Design the liquid tank that hangs under a spraying drone's hub: 10 kg of fertiliser at 1.3 kg a litre, vented, and it must drain fully in level flight.

Datum is the drone's axis and the tank's top. Four hangers come down 133 mm from the axis, at 40, 140, 220 and 320°. Each has a 12 mm shoulder at the top and an 8 mm pin that goes on down for 25.2 mm. An M4 screw with a 20 mm washer closes it from below and must be reachable. At the two rear hangers the pump's bracket, 18 mm wide and 2.7 mm thick, is clamped between tank and washer, and its leg runs down beside the screw, up to 19 mm from the pin's axis. Liquid must not touch the hangers.

Folded arms pass at 60, 120, 240 and 300°, with their faces 172 mm from the axis. Stay within 185 mm elsewhere, and between 10 mm above the datum and 135 mm below it.

Bought weld-on necks need 50 mm holes and flat seats 66 mm wide: the filler on top, 130 mm to the rear (90°), and the outlet on the axis below. The filler's bought cap has the vent. 150 a year.

The tank is hollow, closed and deeply shaped, and only 150 are needed. Rotomoulding makes it in one piece without a core, and HDPE resists fertiliser and takes welded necks. The wall is 3 mm.

A round bowl, 342 mm across and 123 mm deep, would hold about 7.5 litres when it is full to the filler, as the air under the raised crown cannot get out. At 1.3 kg a litre that is 9.8 kg, 0.2 kg short of the need. So the bowl is 127 mm deep. The extra 4 mm, over about 770 cm² inside, adds 0.3 litres, which makes 7.8 litres or 10.1 kg. The outlet sits 4 mm lower with it, which the designer of the strainer and hoses has to follow. The volume has to be checked on the first moulding. Its underside slopes down to the small flat seat of the central outlet, so it drains, but for a film on the level ledges at the hangers. Behind each folded arm a shallow hollow brings the wall in by 5 mm, which leaves about 6 mm of clearance.

At each hanger a pocket rises from below and leaves a 26 mm deep ledge. The tank's own wall lines the pocket and the 10 mm hole through the ledge, so liquid never meets the metal. The hole leaves 1 mm round the pin for mould shrinkage. The ledge is 0.8 mm deeper than the pin is long, so the screw clamps plastic.

The top is flat from about 93 mm to 164 mm out, which seats the filler's flange. Both 50 mm mouths are cut after moulding.

CAD program (build123d, mm):

```python
"""Tank."""

from math import cos, radians, sin
from build123d import *

ARMS = range(0, 360, 60)
SIDE_ARMS = (0, 180)
UPRIGHT_ARMS = [a for a in ARMS if a not in SIDE_ARMS]
TANK_R = 171
TANK_WALL = 3
TANK_CROWN = 6
MOUTH_D = 50
TANK_BOTTOM, FILLER_Y = -127, 130  # deep enough for 10 kg; the filler stands at the rear rim, where a spout reaches it between the arms
TANK_CORNERS = [(30, TANK_CROWN, 300), (90, 0, -60), (TANK_R, 0, 7), (TANK_R, -72, 75), (106, -118, 140), (38, TANK_BOTTOM, 40)]  # the bend of 75 starts below the pockets' rounded tops
HOLLOW_R, HOLLOW_DEPTH, HOLLOW_EDGE = 40, 5, 6  # behind each upright arm, which clears the tank by 6
HANGER_R = 133
HANGER_ANGLES = (40, 140, 220, 320)
HANGER_PIN_D = 8
LEDGE, POCKET_W, POCKET_EDGE = 26, 40, 6
LOW = (Align.CENTER, Align.CENTER, Align.MIN)


def polar(r, angle):
    return r * cos(radians(angle)), r * sin(radians(angle))


def tank_section(wall):
    """Half the tank's outside, or with a wall the room inside it."""
    points = [Vector(0, TANK_CROWN), *[Vector(r, z) for r, z, radius in TANK_CORNERS], Vector(0, TANK_BOTTOM)]
    inward = [(b - a).normalized().rotate(Axis.Z, -90) for a, b in zip(points, points[1:])]
    points = [p + (a + b) * (wall / (1 + a.dot(b))) for p, a, b in zip(points, inward[:1] + inward, inward + inward[-1:])]
    with BuildSketch(Plane.XZ) as section:
        with BuildLine():
            Polyline(*points, close=True)
        make_face()
        for point, (r, z, radius) in zip(points[1:], TANK_CORNERS):
            fillet(section.vertices().sort_by_distance(point)[0], abs(radius - wall))
    return section.sketch


def tank_pocket(wall):
    """The steel that forms one hanger's pocket and the hole above it, grown by a wall."""
    with BuildPart() as pocket:
        with BuildSketch(Plane.XY.offset(wall - LEDGE)):
            with Locations((40, 0)):
                SlotCenterToCenter(80, POCKET_W + 2 * wall)
        extrude(amount=-100, taper=-2)
        fillet(pocket.edges().group_by(Axis.Z)[-1], 5 + wall)
        with Locations((0, 0, -LEDGE - 1)):
            Cylinder(HANGER_PIN_D / 2 + 1 + wall, LEDGE + 10, align=LOW)
    return pocket.part


def tank_body(wall):
    hollows = [Vector(*polar(TANK_R - HOLLOW_DEPTH + HOLLOW_R, a)) for a in UPRIGHT_ARMS]
    with BuildPart() as body:
        revolve(tank_section(wall), Axis.Z)
        with Locations(*[Rot(0, 0, a) * Pos(HANGER_R, 0) for a in HANGER_ANGLES]):
            add(tank_pocket(wall), mode=Mode.SUBTRACT)
        fillet([edge for edge in body.edges().filter_by(GeomType.BSPLINE) if edge.center().Z < 6 - LEDGE], POCKET_EDGE - wall)
        with Locations(*hollows):
            Cylinder(HOLLOW_R + wall, -2 * TANK_BOTTOM, mode=Mode.SUBTRACT)
        fillet([edge for face in body.faces().filter_by(GeomType.CYLINDER) if face.radius == HOLLOW_R + wall for edge in face.edges()], HOLLOW_EDGE - wall)
    return body.part


MOUTHS = [Pos(0, FILLER_Y, 0), Pos(0, 0, TANK_BOTTOM) * Rot(180, 0, 0)]

with BuildPart() as tank:
    add(tank_body(0))
    add(tank_body(TANK_WALL), mode=Mode.SUBTRACT)
    with Locations(*MOUTHS):
        Hole(MOUTH_D / 2, 2 * TANK_WALL)

result = tank.part
```
